A toothed belt raises a gantry beam, and this piece grips the belt's toothed side against a flat block on its back, with up to 600 N along the belt. The belt is 20 mm wide with round teeth at 8 mm pitch, 3.4 mm high on a 2.1 mm band; the block measures 50 × 35 mm and has four 4.5 mm holes, ±8 mm along and ±13.5 mm across from its centre, whose M4 screws reach 9.5 mm past its face. It travels inside a column whose wall stands 20 mm from the belt's middle, and 40 a year are needed.

Friction alone would depend on screw torque, so the jaw engages the teeth. Six grooves at 8 mm pitch share 600 N, 100 N a tooth. They are 5.4 mm wide and 3.4 mm deep, to seat the full tooth.

The jaw matches the block, 50 × 35 mm, and passes the column's wall with 2.5 mm to spare. It is 8 mm thick: 4.6 mm stays under the grooves, and the screws, which reach 7.4 mm into it past the band, end inside.

There is no room for nuts in the column, so the four holes are tapped M4. At ±8 mm they are centred between grooves, which still cut into the upper part of the threads; below them each screw has 4 mm of full thread. At ±13.5 mm they miss the belt's edge by 1.5 mm.

Steel holds these short threads better than aluminium. It is sawn from flat S235, and the grooves are milled straight across.

CAD program (OpenSCAD, mm):

```openscad
// Belt jaw.

$fn = 96;

BELT_PITCH = 8;
CLAMP_L = 50;
CLAMP_W = 35;
CLAMP_FIX = [BELT_PITCH, 13.5];
JAW_T = 8;
JAW_TEETH = 6;
JAW_GROOVE = 5.4;
JAW_GROOVE_DEEP = 3.4;
BOTH = [-1, 1];
eps = 0.01;

function row(count, pitch) = [for (k = [0 : count - 1]) (k - (count - 1) / 2) * pitch];

module corners(a, b) {
    for (i = BOTH, j = BOTH)
        translate([i * a, j * b, 0])
            children();
}

// Threads are plain, at the major diameter.
module tapped(m, depth) {
    translate([0, 0, -eps])
        cylinder(d = m, h = depth + 2 * eps);
}

JAW_GROOVES = row(JAW_TEETH, BELT_PITCH);

module jaw() {
    difference() {
        translate([-CLAMP_L / 2, -CLAMP_W / 2, 0])
            cube([CLAMP_L, CLAMP_W, JAW_T]);

        corners(CLAMP_FIX[0], CLAMP_FIX[1])
            tapped(4, JAW_T);

        for (x = JAW_GROOVES)  // take the belt's teeth
            translate([x - JAW_GROOVE / 2, -CLAMP_W / 2 - eps, JAW_T - JAW_GROOVE_DEEP])
                cube([JAW_GROOVE, CLAMP_W + 2 * eps, JAW_GROOVE_DEEP + eps]);
    }
}

jaw();
```
